Four of these hold the upper deck of a small robot above the lower one; that makes 20 a year.

Requirements:
- Distance between the deck faces: 45 mm.
- An M3 screw enters each end on the axis. The lower one reaches 6.5 mm in, the upper one 8.9 mm.
- When the robot hits a wall, the upper storey pushes each pillar sideways at its top with about 30 N.
- The edge of a bare circuit board stands 6.2 mm from one pillar's axis, and loose wires run past three of the four, so the pillar must not conduct.
- A technician must be able to hold it with a spanner while the screws are tightened.

Treated as a post held only at its foot, the pillar sees 30 x 45 = 1,350 N mm. It has to insulate, so I use acetal, which cuts cleanly and stands about 65 MPa.

A 5.5 mm hexagon, the usual size for M3 standoffs, would reach 84 MPa around the thread. An 8 mm hexagon is stiff enough, takes a spanner, and its corners reach 4.6 mm from the axis, clear of the circuit board. The weakest section is the foot, turned round to 7.6 mm over 4 mm: with the 3 mm thread taken out it sees 32 MPa just above its chamfer.

Each piece is sawn from hexagon bar, then faced, drilled and tapped in a collet. Both ends have 11 mm of thread in a hole drilled 14 mm deep, so neither screw bottoms and the same tools do both ends. The foot's edge has a 0.3 mm chamfer.

The model, in CadQuery:

```python
"""Pillar."""

import math
import cadquery as cq

PILLAR_L = 45
PILLAR_AF, PILLAR_FOOT_D, PILLAR_FOOT_L, PILLAR_CHAMFER = 8, 7.6, 4, 0.3
PILLAR_THREAD_L, PILLAR_DRILL_D, PILLAR_DRILL_L = 11, 2.5, 14

point = PILLAR_DRILL_D / 2 / math.tan(math.radians(59))
pillar = cq.Workplane("XY").polygon(6, PILLAR_AF / math.cos(math.radians(30))).extrude(PILLAR_L)

# round foot
r, c = PILLAR_FOOT_D / 2, PILLAR_CHAMFER
foot = (
    cq.Workplane("XZ")
    .polyline([(r - c, 0), (PILLAR_AF, 0), (PILLAR_AF, PILLAR_FOOT_L), (r, PILLAR_FOOT_L), (r, c)])
    .close()
    .revolve(360, (0, 0, 0), (0, 1, 0))
)
pillar = pillar.cut(foot)

# M3 in each end
hole = [
    (0, 0),
    (1.5, 0),
    (1.5, PILLAR_THREAD_L),
    (PILLAR_DRILL_D / 2, PILLAR_THREAD_L),
    (PILLAR_DRILL_D / 2, PILLAR_DRILL_L),
    (0, PILLAR_DRILL_L + point),
]
for profile in (hole, [(x, PILLAR_L - z) for x, z in reversed(hole)]):
    pillar = pillar.cut(
        cq.Workplane("XZ").polyline(profile).close().revolve(360, (0, 0, 0), (0, 1, 0))
    )

result = pillar
```
